This is the rocker that holds a soft gripper finger and swings it through 42 degrees. Take the middle of the face that the finger stands on as datum, with x outward and z up: a fixed leg's eye hinges on a 4 mm pin at (−17, 15) mm and a driving link's eye on another at (4, 17.5), each eye 9 mm across and 8.5 mm wide over bush flanges 9.5 mm across. The finger's root, 34 mm long, 10 mm wide and 8 mm high, enters from below and is held by M3 screws from both sides at x = ±6, z = 4. Flat covers close both sides and keep the pins in. The link pulls with up to 120 N or pushes with up to 90 N, and 1,500 are wanted a year for a dry, wiped-down kitchen tool.

I mill this from 6061-T6 and cut the outline and both pin bores in one set-up, because the distance between the pins sets how far the finger swings.

The bores are 4.02 mm, so the pins slide in by hand; the covers retain them. Two slots 8.7 mm wide guide the eyes with 0.1 mm each side. A 6 mm web between the slots ties the cheeks together, and the link's slot opens to 12 mm at the outer end.

The finger's root sits in a pocket with 0.2 mm of play, 8.2 mm deep. The slots stop at 10 mm, which leaves a 1.8 mm floor between them. At 18 mm overall width the pocket walls are 3.9 mm thick, enough for M3 threads, so the screws hold in metal and only their tips enter the soft root. Ears of 4.5 mm radius surround the pins, and the outline drops between and beyond them to save weight.

The part in build123d (millimetres):

```python
"""Holder core."""

from build123d import *

LEAD_IN = 0.3  # chamfer of the pin bores and of the pocket's mouth
MOUTH = 0.2  # chamfer of tapped holes
M3 = 3
PIN_SEAT = 4.02
EYE_W = 7
BUSH_FLANGE_T = 0.75
END_PLAY = 0.1  # at each flange in a holder
HOLDER_LEN = 40
CORE_W = 18
HOLDER_HINGE, HOLDER_LINK = (-17, 15), (4, 17.5)  # pins under the covers
EAR_R, SADDLE_H, HEEL_H, SADDLE_END, HOLDER_BLEND = 4.5, 16, 11, -4, 3.2
SLOT_W, SLOT_FLOOR = EYE_W + 2 * (BUSH_FLANGE_T + END_PLAY), 10
SLOT_REACH, SLOT_CORNER = 7.5, 3.2  # from each pin to the web between the two slots
SLOT_MOUTH, SLOT_FLARE = 12, (9, 12)  # the link's slot widens between these places, toward the heel
POCKET_PLAY, POCKET_CORNER = 0.2, 3.2
FINGER_SCREWS = [(-6, 4), (6, 4)]
ROOT_LEN = 34
ROOT_W = 10
ROOT_H = 8


def near(shapes, *points):
    """Of these corners or edges, the one nearest to each point."""
    return [shapes.sort_by_distance(p)[0] for p in points]


def rims(part, diameter):
    """The round edges of that diameter."""
    return part.edges().filter_by(GeomType.CIRCLE).filter_by(lambda e: e.is_closed and abs(2 * e.radius - diameter) < 1e-4)


def both_sides(half):
    """The corners of an outline that is the same on both sides of x."""
    return [(x, -y) for x, y in half] + half[::-1]


def holder_outline():
    half = HOLDER_LEN / 2
    heel, foot = (half, HEEL_H), (SADDLE_END, SADDLE_H)
    with BuildSketch() as outline:
        with BuildLine():
            ear = CenterArc(HOLDER_LINK, EAR_R, 0, 360, mode=Mode.PRIVATE)
            slope = PointArcTangentLine(heel, ear, Side.RIGHT)
            ramp = PointArcTangentLine(foot, ear, Side.LEFT)
            RadiusArc(slope @ 1, ramp @ 1, -EAR_R)
            Polyline(foot, (-half, SADDLE_H), (-half, 0), (half, 0), heel)
        make_face()
        with Locations(HOLDER_HINGE):
            Circle(EAR_R)
        fillet(near(outline.vertices(), heel, foot, (HOLDER_HINGE[0] + EAR_R, SADDLE_H), (-half, HOLDER_HINGE[1] - EAR_R)), HOLDER_BLEND)
    return outline.sketch


def root_pocket():
    with BuildSketch() as pocket:
        RectangleRounded(ROOT_LEN + POCKET_PLAY, ROOT_W + POCKET_PLAY, POCKET_CORNER)
    return pocket.sketch


def holder_slots():
    """The plan of the leg's slot and the link's; each runs out past its end of the core."""
    leg_end, link_end = HOLDER_HINGE[0] + SLOT_REACH, HOLDER_LINK[0] - SLOT_REACH
    out = HOLDER_LEN / 2 + SLOT_REACH
    with BuildSketch() as slots:
        Polygon(*both_sides([(-out, SLOT_W / 2), (leg_end, SLOT_W / 2)]), align=None)
        Polygon(*both_sides([(link_end, SLOT_W / 2), (SLOT_FLARE[0], SLOT_W / 2), (SLOT_FLARE[1], SLOT_MOUTH / 2), (out, SLOT_MOUTH / 2)]), align=None)
        fillet(slots.vertices(), SLOT_CORNER)
    return slots.sketch


with BuildPart() as core:
    extrude(Plane.XZ * holder_outline(), amount=CORE_W / 2, both=True)
    with Locations(Plane.XZ):
        with Locations(HOLDER_HINGE, HOLDER_LINK):
            Hole(PIN_SEAT / 2)
        with Locations(FINGER_SCREWS):
            Hole(M3 / 2)
    chamfer(rims(core, PIN_SEAT), LEAD_IN)
    chamfer(rims(core, M3), MOUTH)
    extrude(Plane.XY.offset(SLOT_FLOOR) * holder_slots(), amount=HOLDER_LEN, mode=Mode.SUBTRACT)
    extrude(root_pocket(), amount=ROOT_H + POCKET_PLAY, mode=Mode.SUBTRACT)
    chamfer(core.faces().sort_by(Axis.Z)[0].inner_wires()[0].edges(), LEAD_IN)

result = core.part
```
